Please design the gear that turns a hanging column through its slewing ring. The ring has 140 external teeth, module 3, 20 degrees, and its axis is 240 mm from the gearbox shaft. The drive gives the ring 890 N m in service and 1,780 N m at peak.

The shaft is 32 mm in diameter with a 10 mm key, points down, and ends 69 mm below the gearbox's flange. The ring's teeth lie from 34 to 74 mm below that flange; a turning plate follows at 74. Above the teeth the shaft passes a 70 mm hole, which ends 25 mm below the flange. The gear must not creep along the shaft. Grease, indoors, under covers. 120 a year.

A centre distance of 240 mm at module 3 leaves 160 teeth for both gears, so the pinion has 20 and the ratio is 7. The bore suits that: 6 mm of steel remain between keyway and tooth root.

At peak the tooth force is 1,780 / 0.21 = 8.5 kN. Over a 32 mm face that bends the tooth with about 8,500 / (32 × 3 × 0.32) = 280 MPa. Hobbed 42CrMo4 with induction-hardened teeth carries this and resists wear. The face stays inside the ring's 40 mm, so its full width always bears.

A hub 50 mm in diameter and 16 long extends toward the gearbox, 4 mm into the 70 mm hole. It lengthens the key's seat to 48 mm and takes an M6 set screw, clear of the teeth. The bore is ground after hardening, with a small lead-in.

CAD program (CadQuery, mm):

```python
"""Pinion. Its lower face is z = 0, level with the shaft's end, 69 below the gearbox's flange; z points up to the gearbox."""

import math
import cadquery as cq

SIDES = (-1, 1)  # the two flanks of a tooth
LEAD_IN = 0.5


def sin(degrees):
    return math.sin(math.radians(degrees))


def cos(degrees):
    return math.cos(math.radians(degrees))


def tan(degrees):
    return math.tan(math.radians(degrees))


KEY = (10, 3.3)  # DIN 6885: width, depth in the hub
MODULE, BACKLASH, PINION_FACE, PINION_HUB = 3, 0.2, 32, 16
teeth, hub, shaft = 20, 50, 32
m, length = 6, 10  # set screw


def gear_outline(teeth):
    """Involute teeth of 20 degrees, the first on +x."""
    pitch_r = MODULE * teeth / 2
    base_r, root_r, tip_r = pitch_r * cos(20), pitch_r - 1.25 * MODULE, pitch_r + MODULE

    def half_angle(r):
        roll = math.acos(min(base_r / r, 1))
        return 90 / teeth - math.degrees(BACKLASH / 4 / pitch_r + math.tan(roll) - roll - tan(20) + math.radians(20))

    def polar(r, a):
        return r * cos(a), r * sin(a)

    outline = cq.Workplane("XY")
    for k in range(teeth):
        centre = 360 * k / teeth
        root, low, pitch, tip = (
            [polar(r, centre + s * half_angle(r)) for s in SIDES] for r in (root_r, base_r, pitch_r, tip_r)
        )
        outline = outline.lineTo(*root[0]) if k else outline.moveTo(*root[0])
        outline = (
            outline.lineTo(*low[0])
            .threePointArc(pitch[0], tip[0])
            .lineTo(*tip[1])
            .threePointArc(pitch[1], low[1])
            .lineTo(*root[1])
        )
    return outline.close()


# toothed body and hub, with lead-ins on the hub's rim and bore
pinion = (
    gear_outline(teeth)
    .extrude(PINION_FACE)
    .faces(">Z")
    .workplane(origin=(0, 0, 0))
    .circle(hub / 2)
    .extrude(PINION_HUB)
    .faces(">Z")
    .workplane(origin=(0, 0, 0))
    .hole(shaft)
    .faces(">Z")
    .edges()
    .chamfer(LEAD_IN)
)

width, depth = KEY
keyway = cq.Workplane("XY").box(shaft / 2 + depth, width, PINION_FACE + PINION_HUB, centered=(False, True, False))

# the set screw's tip bears on the shaft
screw_hole = (
    cq.Workplane("XZ", origin=(0, shaft / 2 + length + 3, PINION_FACE + PINION_HUB / 2))
    .circle(m / 2)
    .extrude(length + 5)
)

result = pinion.cut(keyway).cut(screw_hole)
```
